In a pipette's counter this ring shows the last figure, 0 or 5 in turn at ten places, and passes a carry on five times a turn. From its lower face as zero, it runs on a fixed 11.6 mm tube that ends at 2.4 mm, and is turned by a hexagonal shaft, 8.1 mm across flats, that must slide through it. An eight-tooth pinion of module 0.75, 7.9 mm across, stands 10.8 mm from the axis: all its teeth reach from -1 to 1 mm, every second one on to 2.2 mm, and each carry must turn it by a quarter within 36° and lock it in between. A mask shows the ring from 2.3 to 6.1 mm, the housing's bore is 16.8 mm, and a sprung PA6 ring with ten V-shaped face teeth, 9.8 to 14.3 mm in diameter, presses down at 5.7 mm with up to 4.3 N; torque 50 N mm, 100,000 a year.

Three jobs are stacked in one acetal moulding, 16.4 mm across.

- **Carry, 0 to 1.3 mm:** two teeth every 72°. Two of the pinion's eight teeth make a quarter turn.
- **Lock, 1.3 to 2.5 mm:** a full rim on which the pinion's long teeth rest, with a gap only between the two carry teeth of each pair.
- **Figures, 2.5 to 5.5 mm:** a smooth band. Its circumference gives 51.5/10 = 5.2 mm for each numeral, which is foiled on later. The gate is sunk between two of them.

On top are ten V-notches for the click, with helical flanks.

Inside, the lower bore of 11.75 mm runs on the tube. Its floor is at 2.8 mm, 0.4 mm clear of the tube's end. The web above has a hexagon of 8.2 mm, so the shaft slides with 0.1 mm of play. The teeth are too short to need draft, and one core forms carry teeth, bore and hexagon.

The model, in build123d:

```python
"""Units ring."""

from math import acos, cos, pi, radians, sin, tan
from build123d import *

DRAFT = 0.55
FIT = 0.1
CLICKS = 10
RING_FLOOR = 31.5
TUBE_D = 11.6
TUBE_LENGTH = 22.8
SPINDLE_HEX = 8.1
MODULE = 0.75
RING_TEETH = 20
RING_D, ROOT_D, RING_PITCH, BAND, LOCK, DIGIT_RINGS, UNITS_HEIGHT = 16.4, 13.4, 6.8, 1.3, 1.2, 3, 5.7
TOOTH, CLICK = 360 / RING_TEETH, 360 / CLICKS
UNITS_FOOT = RING_FLOOR + DIGIT_RINGS * RING_PITCH
RING_BORE = TUBE_D + 0.15
RING_GATE = RING_D / 2 - 0.4
DRUM_TOP = RING_PITCH - BAND
CROWN = (9.8, 14.3)
CROWN_HEIGHT = 1.7


def taper(length):
    """What draft adds to a diameter over this length."""
    return 2 * length * tan(radians(DRAFT))


def turned(*outline, mode=Mode.ADD):
    """Revolves an outline about the axis; a corner is (diameter, z) or (diameter, z, radius)."""
    face = Face(Wire.make_polygon([(d / 2, 0, z) for d, z, *_ in outline]))
    for d, z, radius in (corner for corner in outline if len(corner) == 3):
        face = face.fillet_2d(radius, [face.vertices().sort_by_distance((d / 2, 0, z))[0]])
    revolve(face, Axis.Z, mode=mode)


def tooth(teeth, shift, root, tip):
    """One 20 degree involute tooth on +X, thinned 0.03; the centre distance gives the rest of the backlash."""
    angle = radians(20)
    base = MODULE * teeth / 2 * cos(angle)
    involute = lambda a: tan(a) - a
    half = lambda r: (pi / 2 + 2 * shift * tan(angle) - 0.03 / MODULE) / teeth + involute(angle) - involute(acos(min(1, base / r)))
    with BuildSketch() as shape:
        with BuildLine():
            flanks = [[Vector(r * cos(half(r)), side * r * sin(half(r))) for r in (root - 0.1, base, (base + tip) / 2, tip + 0.02)] for side in (1, -1)]
            for flank in flanks:
                Line(flank[:2])
                ThreePointArc(flank[1:])
            Line(flanks[0][0], flanks[1][0])
            Line(flanks[0][-1], flanks[1][-1])
        make_face()
        Circle(tip, mode=Mode.INTERSECT)
    return shape.sketch


def ring_tooth():
    return tooth(RING_TEETH, -0.15, ROOT_D / 2, RING_D / 2)


def ring_drum(carries):
    """The ring below its click teeth: two teeth for each carry, the locking rim with a gap between them, and a smooth band for the hot-foiled numerals."""
    carry_tooth = ring_tooth()
    with BuildPart() as drum:
        with BuildSketch(Plane.XY.offset(BAND)):
            Circle(RING_D / 2)
            with PolarLocations(0, carries):
                Polygon(*[Vector(r, 0).rotate(Axis.Z, k * TOOTH / 2) for r, k in ((3, 1), (RING_D, 1), (RING_D, 3), (3, 3))], align=None, mode=Mode.SUBTRACT)
        extrude(amount=LOCK)
        with BuildSketch():
            Circle(ROOT_D / 2)
            with PolarLocations(0, carries), PolarLocations(0, 2, TOOTH / 2, 2 * TOOTH):
                add(carry_tooth)
        extrude(amount=BAND + LOCK)
        with BuildSketch(Plane.XY.offset(BAND + LOCK)):
            Circle(RING_D / 2)
            with Locations((-RING_GATE, 0)):  # the gate is sunk between two numerals
                Rectangle(1, 1.3, align=(Align.MAX, Align.CENTER), mode=Mode.SUBTRACT)
        extrude(amount=DRUM_TOP - BAND - LOCK)
    return drum.part


def crown():
    """The click's face teeth, with helical flanks and flat tops only 0.2 to 0.3 wide; a notch lies on +X."""
    notch = [Face(Wire.make_polygon([Vector(r, 0, abs(k) * CROWN_HEIGHT).rotate(Axis.Z, k * CLICK / 2) for k in (-1, 0, 1)])) for r in (CROWN[0] / 2 - 0.3, CROWN[1] / 2 + 1)]
    with BuildPart() as teeth:
        turned((CROWN[0], -0.5), (CROWN[1], -0.5), (CROWN[1], CROWN_HEIGHT - 0.1), (CROWN[0], CROWN_HEIGHT - 0.1))
        with PolarLocations(0, CLICKS):
            add(loft(notch, ruled=True, mode=Mode.PRIVATE), mode=Mode.SUBTRACT)
    return teeth.part


drum, teeth = ring_drum(CLICKS // 2), crown()
web = RING_FLOOR + TUBE_LENGTH + 0.4 - UNITS_FOOT
with BuildPart() as ring:
    add(drum)
    add(Pos(0, 0, UNITS_HEIGHT) * teeth)
    turned((0, 0), (RING_BORE + taper(web), 0), (RING_BORE, web), (CROWN[0], web), (SPINDLE_HEX - 0.2, web + 0.6), (0, web + 0.6), mode=Mode.SUBTRACT)
    with BuildSketch():  # the spindle slides here
        RegularPolygon((SPINDLE_HEX + FIT) / 2, 6, major_radius=False)
    extrude(amount=UNITS_HEIGHT, mode=Mode.SUBTRACT)

result = ring.part
```
